- Joins a screwed-on bracket to the acrylic lid of a roof window. No screw may pierce the lid.
- Datum: middle of the face toward the lid; z up into the lid, y along the bracket.
- The lid's underside is flat for 18 mm either way in x and 35 mm in y.
- The bracket's top face lies at z -9. It has holes at y ±20 for 3.5 mm tapping screws, which stand 7.2 mm out of it toward the lid.
- Worst load: about 300 N pulling off the lid, when a hand pushes one end of the bar that hangs on the bracket against its stop.
- Damp air, sunlight through the lid, -20 to 70 °C.
- Four a window, 80,000 a year.

With no screw allowed through the lid, the pad is bonded on and takes the screws in blind holes. ASA bonds to acrylic and stands sunlight, and at 80,000 a year it is injection moulded.

The bonded face is about 25.4 x 55.4 mm with rounded corners, some 1,350 mm². 300 N on it is 0.22 MPa if spread evenly; peel at the edges is to be tested. The corners have 8 mm radii, so the bond has no sharp corner to start peeling from.

Behind that face the pad is a cup, open toward the bracket, with 2.5 mm walls and a 2 mm floor. A solid block 9 mm thick would sink and spoil the flat face. Two 7.5 mm bosses stand at y ±20, each tied to the walls by a 1.8 mm rib. Their pilot holes are 2.8 mm across and end 1.2 mm short of the lid.

CAD program (CadQuery, mm):

```python
"""Pad. Bonded to the lid, so that no screw pierces it. Its bonded face is z = 0."""

import cadquery as cq

WALL, RIB, DRAFT = 2.5, 1.8, 0.6
PILOT = {2.2: 1.7, 2.9: 2.3, 3.5: 2.8, 4.2: 3.3}  # for ISO 7049 tapping screws
PAD_W = 26
PAD_L = 56
PAD_H = 9
PAD_SCREWS = 40


def block(length, width, z0, z1, r, draft=DRAFT):
    """A pad or pocket, of these sizes at z0, drafted toward z1."""
    outline = cq.Sketch().rect(length, width).vertices().fillet(r)
    return cq.Workplane("XY", origin=(0, 0, z0)).placeSketch(outline).extrude(z1 - z0, taper=draft)


pad = block(PAD_W, PAD_L, -PAD_H, 0, r=8, draft=2)
pocket = block(PAD_W - 2 * WALL, PAD_L - 2 * WALL, -PAD_H, -2, r=8 - WALL, draft=2)

# Posts and ribs grow down from inside the floor; on "YX" local x runs along the pad
floor = cq.Workplane("YX", origin=(0, 0, -1))
posts = floor.rarray(PAD_SCREWS, 1, 2, 1).circle(7.5 / 2).extrude(PAD_H - 1, taper=DRAFT)
ribs = floor.rarray(PAD_SCREWS, 1, 2, 1).rect(RIB, PAD_W - 3).extrude(PAD_H - 1, taper=DRAFT)

pilots = (
    cq.Workplane("XY", origin=(0, 0, -PAD_H))
    .rarray(1, PAD_SCREWS, 1, 2)
    .circle(PILOT[3.5] / 2)
    .extrude(PAD_H - 1.2, taper=DRAFT)
)

result = pad.cut(pocket).union(posts).union(ribs).cut(pilots)
```
